A fixed 12 mm post at a robot's elbow holds a toothed pulley that stands still while the upper arm turns round it, and so turns the wrist back by half the elbow's angle. The belt is T2.5, 6 mm wide, and the wrist's pulley has 48 teeth and flanges. From the top of the spacer below as datum, the belt's middle runs at 12.5 mm, and the post's M12x1 thread begins at 16.5 mm; a nut there clamps the pulley down. The post has a key 2 mm wide and 6 mm long, with round ends, that stands out 0.8 mm. The belt pulls with about 17 N when the arm swings at full reach.

Half the elbow's angle at a 48-tooth wrist means 24 teeth here, with a tip diameter of 18.6 mm.

The toothed part is 9 mm long for a 6 mm belt, which leaves 1.5 mm either side. It has no flanges, as those on the wrist's pulley guide the belt. A plain hub of 16.4 mm diameter fills the 8 mm below, so no extra spacer is needed. The total of 17 mm ends 0.5 mm past the start of the thread, so the nut clamps the pulley and doesn't run out of thread.

The keyway reaches 7 mm radius and leaves 1.2 mm of hub outside it. 17 N on the 9.5 mm pitch radius is 0.16 N m, and presses the key with only about 8 MPa. I use 7075 for these thin walls. The pulley is turned from bar, hobbed, broached and anodised.

CAD program (CadQuery, mm):

```python
"""Post pulley. Origin: on the post's axis, under the toothed part, 8 mm above the top of the spacer."""

import math
import cadquery as cq

T25 = (2.5, 0.27, 0.33, 0.75, 0.75, 0.48)  # zero-gap grooves: the belt's teeth, 1.5 wide at the root, bear on both flanks
POST_TEETH = 24


def pitch_r(form, teeth):
    return form[0] * teeth / (2 * math.pi)


def tip_r(form, teeth):
    return pitch_r(form, teeth) - form[1]


JOINT_BEARING = (12, 21, 5)
ARM_PULLEY_T = 9
KEY = 2


def grooves(form, teeth, z0, z1):
    """The tooth spaces of a pulley, the first on +x."""
    r, (depth, mouth, floor) = tip_r(form, teeth), form[3:]
    flare = mouth + (mouth - floor) * 0.2 / depth
    space = (
        cq.Workplane("XY", origin=(0, 0, z0))
        .polyline([(r - depth, -floor), (r + 0.2, -flare), (r + 0.2, flare), (r - depth, floor)])
        .close()
        .extrude(z1 - z0)
        .val()
    )
    return cq.Workplane("XY").polarArray(0, 0, 360, teeth).eachpoint(lambda loc: space.moved(loc))


JOINT_R = JOINT_BEARING[0] / 2
POST_HUB = (8.2, 8)
KEYWAY_TO = JOINT_R + 1
PULLEY_BORE = JOINT_R + 0.015

pulley = (
    cq.Workplane("XY")
    .circle(tip_r(T25, POST_TEETH))
    .extrude(ARM_PULLEY_T)
    .union(cq.Workplane("XY").circle(POST_HUB[0]).extrude(-POST_HUB[1]))
    .faces(">Z")
    .workplane(origin=(0, 0, 0))
    .hole(2 * PULLEY_BORE)
)
pulley = pulley.faces("<Z").edges().chamfer(0.3)
pulley = pulley.faces(">Z").edges(cq.selectors.RadiusNthSelector(0)).chamfer(0.3)

pulley = pulley.cut(grooves(T25, POST_TEETH, 0, ARM_PULLEY_T))
keyway = cq.Workplane("XY", origin=(0, 0, -POST_HUB[1])).box(
    KEYWAY_TO, KEY, POST_HUB[1] + ARM_PULLEY_T, centered=(False, True, False)
)
pulley = pulley.cut(keyway)

result = pulley
```
